Upper half of the left outer wing of a mapping drone, glued to a lower half at the chord plane, z 0. Datum: x forward, y outboard from the aircraft's centre line.

- Planform: leading edge from x 580 at y 212 to x 86 at y 750; trailing edge from x -24.5 to x -154. Section about 12% thick.
- Tubes on z 0, with their end stops: 14 mm at x 330 to y 372; 12 mm at x 130 to y 357; an 8 mm spar from near x 330, y 300, swept 35° aft to y 725.
- Control surface from y 275 to 635, hinged 49 mm ahead of the trailing edge on 3 mm pins, 20 mm long, at y 300, 404, 508 and 612. Its nose radius is 5 mm.
- Servo cover 45 x 42 mm at x 197.5, y 414; its arm swings through the skin at y 439.
- Tip block 102 x 13 x 10 mm at x -4.
- Root: a 1.5 mm plywood rib from y 212 to 213.5, which ends at x 8. Behind it the panel's corner is cut off aslant, to the trailing edge at y 255.
- The servo's lead, three 1.4 mm cores, runs outboard from the root at x 195, z 0.
- Lift: 43 N per panel. The finished panel may weigh 600 g.
- Outdoor use, hard landings. 300 a year.

Weight decides the construction. The foam we mould weighs 150 g a litre, and this half would hold about 5 litres if solid: 750 g, more than the whole panel may weigh. It is therefore a ribbed shell with 3.5 mm skin and ribs, drafted 1° so that it leaves the mould.

- Five ribs between y 275 and 638 and one at the tip hold the skin's shape. The tubes carry the bending.
- Half-round seats in the glue face locate the tubes, the spar and the hinge pins. Wider blocks back the sleeves' outer ends.
- The foam stays solid from 55.5 to 74 mm ahead of the trailing edge, which gives the hinge pins something to hold in. The cut-out clears the control surface by 1.3 mm at its nose and 1.5 mm at its ends.
- The lower half starts 12 mm behind the leading edge, so the whole nose is in this piece and the seam lies underneath.
- A 37 x 9 mm slot frees the servo arm.
- The trailing edge is 3 mm thick, so that the beads fill it.

CAD program (CadQuery, mm):

```python
"""Wing top left."""

import math
import cadquery as cq

JOINT_Y, TIP_Y, TAIL_X = 212, 750, 8
ROOT_NOSE_X, TIP_NOSE_X = 580, 86
CENTRE_EDGE_X, ROOT_EDGE_X, TIP_EDGE_X = -95, -24.5, -154  # where the section would run out
NOTCH_Y = 255
EDGE_T = 3  # blunt trailing edge, so that the mould fills
FOIL = {1: (19, 33, 10, 21, 2), -1: (10, 5, 10, 10, 7)}  # reflexed section, upper and lower shape weights in % of the chord
NOSE_X = (791, 789, 780, 755, 722, 691, 665, 641, 619, 599, 580)
WING_STATIONS = (200, 340, 480, 620, 764)
WALL = 3.5
WEB = 3.5
DRAFT = 1
GLUE = 0.1
SEAM_INSET, ROOM_INSET, ROOM_EDGE = 12, 20, 74
WING_WEB_Y = (275, 366, 460, 550, 638)
CHANNEL_X, CHANNEL_D = 195, 10
SHEET_PLY = 1.5
TRAY_PLY = 3
FRONT_X, REAR_X = 330, 130
SLEEVES = {FRONT_X: (14, 12.2), REAR_X: (12, 10.2)}
SLEEVE_L = {FRONT_X: 157, REAR_X: 142}  # they take the tubes that join the wing to the body; the front one is longer, so that its tube enters first
BOSS_W = 26
BOSS_L = 20
SPAR_D = 8
SPAR_SWEEP = 35
SPAR_START = 22
SPAR_L = 497
KNUCKLE_Y = 300
ELEVON_Y, ELEVON_GAP, HINGE_AHEAD, NOSE_R = (275, 635), 1.5, 49, 5
HINGE_Y = [300 + 104 * k for k in range(4)]
HINGE_D = 3
HINGE_L = 20
LINK_Y, SERVO_X, SERVO_Z = 439, 197, 22.5
ARM_T = 4
SERVO_FACE = (45, 42, 2)
SERVO_FACE_AT = (197.5, 414, 36.5)
WINGLET_SCREW_X = (41, -49)
ANCHOR_SIZE = (102, 13, 10)
PANEL_Y = JOINT_Y + SHEET_PLY
HINGE_SWEEP = math.atan2(ROOT_EDGE_X - TIP_EDGE_X, TIP_Y - JOINT_Y)
SLEEVE_END_Y = {x: JOINT_Y + length + TRAY_PLY for x, length in SLEEVE_L.items()}
CHANNEL_END_Y = SLEEVE_END_Y[FRONT_X] + 4
ANCHOR_X = sum(WINGLET_SCREW_X) / 2
KNUCKLE = cq.Vector(FRONT_X, KNUCKLE_Y, 0)
SPAR = cq.Vector(-math.sin(math.radians(SPAR_SWEEP)), math.cos(math.radians(SPAR_SWEEP)), 0)


def fair(values, u, even=False):
    """A cubic B-spline over evenly spaced control values, at u from 0 to 1; an even one starts level."""
    v = [values[1] if even else 2 * values[0] - values[1], *values, 2 * values[-1] - values[-2]]
    u = min(max(u, 0), 1) * (len(values) - 1)
    k = min(int(u), len(values) - 2)
    t = u - k
    return (v[k] * (1 - t) ** 3 + v[k + 1] * (3 * t**3 - 6 * t * t + 4) + v[k + 2] * (3 * t * (1 + t - t * t) + 1) + v[k + 3] * t**3) / 6


def nose_x(y):
    if abs(y) < JOINT_Y:
        return fair(NOSE_X, abs(y) / JOINT_Y, even=True)
    return ROOT_NOSE_X + (TIP_NOSE_X - ROOT_NOSE_X) * (abs(y) - JOINT_Y) / (TIP_Y - JOINT_Y)


def edge_x(y):
    if abs(y) < JOINT_Y:
        return fair([CENTRE_EDGE_X + (ROOT_EDGE_X - CENTRE_EDGE_X) * k / 5 for k in range(6)], abs(y) / JOINT_Y, even=True)
    return ROOT_EDGE_X + (TIP_EDGE_X - ROOT_EDGE_X) * (abs(y) - JOINT_Y) / (TIP_Y - JOINT_Y)


def skin_z(x, y, side=1):
    """Height of the upper (1) or lower (-1) skin of the wing section."""
    chord = nose_x(y) - edge_x(y)
    s = min(max((nose_x(y) - x) / chord, 0), 1)
    weight = sum(w * math.comb(4, k) * s**k * (1 - s) ** (4 - k) for k, w in enumerate(FOIL[side]))
    return side * (chord * math.sqrt(s) * (1 - s) * weight / 100 + s * EDGE_T / 2)


def inner_z(x, y, depth):
    """Height of the surface that lies depth under the skin."""
    slopes = [(skin_z(x + dx, y + dy) - skin_z(x - dx, y - dy)) / 6 for dx, dy in ((3, 0), (0, 3))]
    return skin_z(x, y) - depth * math.hypot(1, *slopes)


def stations(front, back, count=22):
    """Places along a chord, closest at its ends."""
    turn = 0.88 * math.pi
    return [front + (back - front) * (1 - math.cos(turn * k / count)) / (1 - math.cos(turn)) for k in range(count + 1)]


def section(y, back):
    xs = stations(nose_x(y), back)
    points = [cq.Vector(x, y, skin_z(x, y)) for x in xs[::-1]] + [cq.Vector(x, y, skin_z(x, y, -1)) for x in xs[1:]]
    curve = cq.Edge.makeSpline(points, parameters=list(range(len(points))))
    return cq.Wire.assembleEdges([curve, cq.Edge.makeLine(points[-1], points[0])])


def room_section(y, back, depth, inset, lean):
    xs = stations(nose_x(y) + 4 - inset, back)[2:]
    points = [cq.Vector(x, y, inner_z(x, y, depth)) for x in xs]
    corners = [points[-1], cq.Vector(xs[-1] - lean, y, -2 * WALL), cq.Vector(xs[0] + lean, y, -2 * WALL), points[0]]
    curve = cq.Edge.makeSpline(points, parameters=list(range(len(points))))
    return cq.Wire.assembleEdges([curve] + [cq.Edge.makeLine(a, b) for a, b in zip(corners, corners[1:])])


def prism(corners, z0, z1):
    return cq.Workplane("XY", origin=(0, 0, z0)).polyline(corners).close().extrude(z1 - z0).val()


def web(x0, x1, y0, y1):
    """A drafted web that grows from z = 0 up into the skin."""
    height = 110
    grow = height * math.tan(math.radians(DRAFT))
    return (
        cq.Workplane("XY", origin=((x0 + x1) / 2, (y0 + y1) / 2, 0))
        .rect(x1 - x0, y1 - y0)
        .workplane(offset=height)
        .rect(x1 - x0 + 2 * grow, y1 - y0 + 2 * grow)
        .loft(ruled=True)
        .val()
    )


def across(x, d, y0, y1, z=0):
    """A spanwise round."""
    return cq.Solid.makeCylinder(d / 2, y1 - y0, cq.Vector(x, y0, z), cq.Vector(0, 1, 0))


def behind(ahead, y0, y1):
    """The corners of all that lies aft of a line that far ahead of the trailing edge."""
    return [(edge_x(y0) + ahead, y0), (edge_x(y1) + ahead, y1), (-300, y1), (-300, y0)]


COVE = HINGE_AHEAD + NOSE_R + ELEVON_GAP


def wing_skin():
    return cq.Solid.makeLoft([section(y, edge_x(y)) for y in (PANEL_Y, TIP_Y)], True)


def wing_room(depth=WALL, inset=ROOM_INSET, edge=ROOM_EDGE, lean=0.5):
    return cq.Solid.makeLoft([room_section(y, edge_x(y) + edge, depth, inset, lean) for y in (JOINT_Y, *WING_STATIONS[1:])])


def wing_inlay():
    """The room that the wing bottom takes in the wing top."""
    ends = JOINT_Y, WING_STATIONS[-1]
    return prism([(nose_x(y) - SEAM_INSET, y) for y in ends] + [(edge_x(y) + COVE, y) for y in ends[::-1]], 0, -40)


def wing_webs():
    webs = [web(-200, 600, y - WEB / 2, y + WEB / 2) for y in WING_WEB_Y] + [web(-200, 200, TIP_Y - WEB, TIP_Y + 20)]
    webs += [web(x - BOSS_W / 2, x + BOSS_W / 2, y + 8 - BOSS_L, y + 8) for x, y in SLEEVE_END_Y.items()]
    spar_end = KNUCKLE + SPAR * (SPAR_START + SPAR_L)
    webs += [web(spar_end.x - 12, spar_end.x + 18, spar_end.y - 12, TIP_Y)]
    return webs + [web(ANCHOR_X - ANCHOR_SIZE[0] / 2 - WEB, ANCHOR_X + ANCHOR_SIZE[0] / 2 + WEB, TIP_Y - ANCHOR_SIZE[1] - WEB, TIP_Y + 10)]


def wing_seats():
    """What top and bottom leave free on the glue face: sleeves, spar, cable channel and hinges."""
    seats = [across(x, d + 2 * GLUE, JOINT_Y, SLEEVE_END_Y[x]) for x, (d, _) in SLEEVES.items()]
    seats += [across(CHANNEL_X, CHANNEL_D, JOINT_Y, CHANNEL_END_Y)]
    seats += [cq.Solid.makeCylinder(SPAR_D / 2 + GLUE, SPAR_L + 1, KNUCKLE + SPAR * SPAR_START, SPAR)]
    forward = cq.Vector(math.cos(HINGE_SWEEP), math.sin(HINGE_SWEEP), 0)  # square to the hinge line
    return seats + [
        cq.Solid.makeCylinder((HINGE_D + GLUE) / 2, HINGE_L + 1, cq.Vector(edge_x(y) + HINGE_AHEAD, y, 0), forward) for y in HINGE_Y
    ]


def make_wing_top_left():
    cells = wing_room().cut(*wing_webs()).clean()
    notch = prism([(TAIL_X - 1, JOINT_Y), (edge_x(NOTCH_Y), NOTCH_Y), (-100, NOTCH_Y), (-100, JOINT_Y)], -20, 20)
    cut_out = prism(behind(COVE, ELEVON_Y[0] - ELEVON_GAP, ELEVON_Y[1] + ELEVON_GAP), -20, 20)
    length, depth, height = ANCHOR_SIZE
    pocket = (
        cq.Workplane("XY", origin=(ANCHOR_X, TIP_Y - depth - GLUE, -1))
        .box(length + 2 * GLUE, depth + GLUE + 1, height + GLUE + 1, centered=(True, False, False))
        .val()
    )
    part = wing_skin().cut(wing_inlay(), *cells.Solids(), notch, cut_out, pocket, *wing_seats()).clean()

    servo_face = cq.Workplane("XY", origin=(SERVO_FACE_AT[0], SERVO_FACE_AT[1], SERVO_Z)).box(
        SERVO_FACE[0] + 0.6, SERVO_FACE[1] + 0.6, 30, centered=(True, True, False)
    )
    # the arm's slot
    arm_slot = (
        cq.Workplane("XY", origin=(SERVO_X, LINK_Y - 1.5, SERVO_Z))
        .box(37, ARM_T + 5, 30, centered=(True, True, False))
        .edges("|Z")
        .fillet(1.5)
    )
    return cq.Workplane(obj=part).cut(servo_face.union(arm_slot))


result = make_wing_top_left()
```
